Inner half of a toy robot's right arm, with its shoulder bearing; 100,000 a year. Datum: shoulder axis at the arm's inner face; mm.

- Torso: an 11.2 bore, in a collar ending 0.3 inward and a rib 8.4–9.4 inward.
- Lever: meets the arm 9.7 inward with eight radial grooves, 1.7 wide, 0.6 deep, 45° flanks. Its spindle, 7 across, then 5 from 0.3 inward on, passes through the arm to 6.9 outward. The arm rests 25° forward of the lever.
- Spring: 7 across, round the spindle, from 1.3 to 6.9 outward. It holds arm and lever together; a child's twist makes them click.
- Cover: meets the arm 15.5 outward. It has a 2.68 hole 6 below the axis, and a 4.6 boss 6.3 forward and 21.5 below, ending 10 outward.
- Screw: thread-forming, 2.3 × 8, head 4.4 across and 1.9 high. It runs outward through the arm into the cover's boss, its head seated 8.5 outward.
- Claw: stem 7 × 3.6, centred 9.25 outward, enters the forearm's end.

A child may pull the claw's tip, 49 from the axis, with 67 N.

A sideways pull at the claw bends the shoulder with 67 × 49 = 3,283 N mm. I make the journal 11 mm across and mould it in one piece with the arm, so no joint lies there. Round the spindle's bore it sees about 31 MPa, which leaves ABS a modest margin. Where it meets the 1.3 mm wall, the spring's cup and four gussets spread the load; that place needs a pull test.

The journal runs through both torso bearings. Eight teeth on its end fit the lever's grooves, turned 25° so that the arm rests forward. They stop 0.1 mm short of the grooves' bottoms, so the flanks carry the spring.

The arm is a deep, open box with a forearm bent a further 30°. Journal, cup and screw tube all point along the shoulder's axis, which is the mould's pull. A peg and one screw locate and hold the cover. The notch at the wrist is open toward the cover, so the claw slides in and is shut in without glue.

CAD program (CadQuery, mm):

```python
"""Right arm."""

import math
import cadquery as cq

WALL = 1.5
THIN_WALL = 1.3  # of the arm and its cover
RIB = 1.0
DRAFT = 1.0
RIB_DRAFT = 0.55
BORE_DRAFT = 0.55
SHUT_OFF = 3  # draft where steel shuts on steel
BURIED = 0.4  # ribs and bosses end this far under the skin
PLAY = 0.2
TOOTH_GAP = 0.1  # the teeth of a slip clutch bear on their flanks, not on tips or roots
CLEAR_D = 2.6
BOSS_D = 4.6
WELL_D, WELL_WALL = 4.9, 1.2
ARM_PITCH = 25
ELBOW_BEND = 30
ARM_W, ARM_SEAM_X, ARM_EDGE, ARM_CORNER = 18.5, 15.5, 1.6, 2
UPPER_ARM = [(-10, -10.5), (10, -10.5), (10, 9), (-10, 9)]
ELBOW_AT, ELBOW_GROOVE, FOREARM_L, FOREARM_T = (-9.9, -12), 1.5, 17, 16
JOURNAL_D, JOURNAL_L, SPINDLE_D, SPINDLE_ROOT_D = 11, 9.7, 5, 7
CLICK_TEETH, CLICK_TOOTH_W, CLICK_TOOTH_H, CLICK_FLANK = 8, 1.7, 0.6, 45  # on the journal's end
CLICK_SPRING_D = 7
CLICK_SPRING_L = 5.6
SPINDLE_END_X, SPRING_CUP_D = THIN_WALL + CLICK_SPRING_L, 10
ARM_SCREW, ARM_SCREW_X, ARM_PEG, ARM_PEG_D = (-6.3, -21.5), 8.5, (0, -6), 2.6
CLAW_REACH = 10.2
STEM_W = 7
STEM_T = 3.6


def tan(degrees):
    return math.tan(math.radians(degrees))


def polar(r, degrees):
    return r * math.cos(math.radians(degrees)), r * math.sin(math.radians(degrees))


def rod(at, d, start, end, draft=0.0):
    """A round boss, pin or hole along x, d across at start."""
    length = abs(end - start)
    foot, way = cq.Vector(start, *at), cq.Vector(end - start, 0, 0)
    if draft:
        return cq.Solid.makeCone(d / 2, d / 2 - length * tan(draft), length, foot, way)
    return cq.Solid.makeCylinder(d / 2, length, foot, way)


ALONG_FOREARM, ACROSS_FOREARM = cq.Vector(*polar(1, 270 - ELBOW_BEND)), cq.Vector(*polar(1, -ELBOW_BEND))
WRIST_FRONT = cq.Vector(*ELBOW_AT) + ALONG_FOREARM * FOREARM_L
WRIST_REAR = WRIST_FRONT + ACROSS_FOREARM * FOREARM_T
FOREARM = [
    ELBOW_AT,
    (WRIST_FRONT.x, WRIST_FRONT.y),
    (WRIST_REAR.x, WRIST_REAR.y),
    (ELBOW_AT[0] + FOREARM_T / ACROSS_FOREARM.x, ELBOW_AT[1]),
]
CLAW_AT = (WRIST_FRONT + WRIST_REAR) * 0.5 + ALONG_FOREARM * CLAW_REACH


def arm_block(side_view, inset):
    """One drafted block of the arm, from the seam inward."""
    block = (
        cq.Workplane("YZ", origin=(-ARM_SEAM_X, 0, 0))
        .polyline(side_view)
        .close()
        .offset2D(-ARM_CORNER)
        .offset2D(ARM_CORNER - inset)  # rounds the corners
        .extrude(ARM_SEAM_X - inset, taper=DRAFT)
    )
    if inset < THIN_WALL:
        block = block.faces(">X").edges().fillet(ARM_EDGE - inset)
    return block


def arm_body(inset=0):
    """The arm's deep inner part, solid."""
    elbow = (
        cq.Workplane("YZ", origin=(-ARM_SEAM_X, 0, 0))
        .center(-1, ELBOW_AT[1] + 0.5)
        .rect(11 - 2 * inset, 11 - 2 * inset)
        .extrude(ARM_SEAM_X - ELBOW_GROOVE - inset, taper=DRAFT)
    )
    return arm_block(UPPER_ARM, inset).union(arm_block(FOREARM, inset)).union(elbow)


def gussets():
    """Two crossed ribs behind the journal, widest at the arm's inner wall."""
    length = SPINDLE_END_X - 1
    spread = 2 * length * tan(RIB_DRAFT)
    rib = (
        cq.Workplane("ZY", origin=(-1, 0, 0))
        .rect(RIB + spread, 30 + spread)
        .extrude(length, taper=RIB_DRAFT)
    )
    cross = rib.rotate((0, 0, 0), (1, 0, 0), 45).union(rib.rotate((0, 0, 0), (1, 0, 0), -45))
    return cross.intersect(arm_body(BURIED))


def click_tooth():
    """A radial tooth on the journal's end, pointing along y."""
    inner, outer = SPINDLE_ROOT_D / 2 + 0.3, JOURNAL_D / 2 - 0.25
    root, tip = -TOOTH_GAP, CLICK_TOOTH_H - TOOTH_GAP
    root_w = CLICK_TOOTH_W / 2 - root / tan(CLICK_FLANK)
    tip_w = CLICK_TOOTH_W / 2 - tip / tan(CLICK_FLANK)
    return (
        cq.Workplane("ZX", origin=(JOURNAL_L, inner, 0))
        .polyline([(-root_w, root), (root_w, root), (tip_w, tip), (-tip_w, tip)])
        .close()
        .extrude(outer - inner)
    )


def wrist_slot():
    """The notch in the forearm's end that the claw's stem slides into."""
    length = ARM_W + STEM_W / 2 + 0.1
    spread = 2 * length * tan(SHUT_OFF)
    plane = cq.Plane(
        origin=(-ARM_W / 2 - ARM_W, CLAW_AT.x, CLAW_AT.y),
        xDir=(0, -ALONG_FOREARM.x, -ALONG_FOREARM.y),  # up the forearm
        normal=(1, 0, 0),
    )
    return (
        cq.Workplane(plane)
        .center(CLAW_REACH + 0.8, 0)
        .rect(4 + spread, STEM_T + 0.2 + spread)
        .extrude(length, taper=SHUT_OFF)
    )


def make_right_arm():
    boss_x = ARM_SCREW_X + WALL
    journal_end = JOURNAL_L - TOOTH_GAP
    arm = arm_body().cut(arm_body(THIN_WALL))
    # the journal runs through both of the torso's bearings; a cup round the spring and four gussets lead its load into the walls
    arm = (
        arm.union(rod((0, 0), JOURNAL_D, 0, journal_end, RIB_DRAFT))
        .union(rod((0, 0), SPRING_CUP_D, -SPINDLE_END_X, -1, -DRAFT))
        .union(gussets())
        .cut(rod((0, 0), CLICK_SPRING_D + 0.6, -THIN_WALL, -SPINDLE_END_X - 1, -DRAFT))
        .cut(rod((0, 0), SPINDLE_ROOT_D + PLAY, journal_end, 0, BORE_DRAFT))
        .cut(rod((0, 0), SPINDLE_D + PLAY, 0, -THIN_WALL))
    )
    tooth = click_tooth()
    for k in range(CLICK_TEETH):
        arm = arm.union(tooth.rotate((0, 0, 0), (1, 0, 0), ARM_PITCH + 360 * k / CLICK_TEETH))
    arm = (
        arm.union(rod(ARM_PEG, ARM_PEG_D + 0.6, -ARM_SEAM_X + 0.1, -1, -RIB_DRAFT))
        .union(rod(ARM_PEG, ARM_PEG_D, -ARM_SEAM_X + 0.1, -ARM_SEAM_X - 2.4))
        .union(rod(ARM_SCREW, WELL_D + 2 * WELL_WALL, -boss_x - 1, -1, -DRAFT))
        # the counterbore that takes the screw's head, its clearance hole and the seat of the cover's boss
        .cut(rod(ARM_SCREW, WELL_D, -ARM_SCREW_X, 1, -RIB_DRAFT))
        .cut(rod(ARM_SCREW, CLEAR_D, 0, -boss_x))
        .cut(rod(ARM_SCREW, BOSS_D + 0.2, -boss_x, -ARM_SEAM_X))
    )
    return arm.cut(wrist_slot())


result = make_right_arm()
```
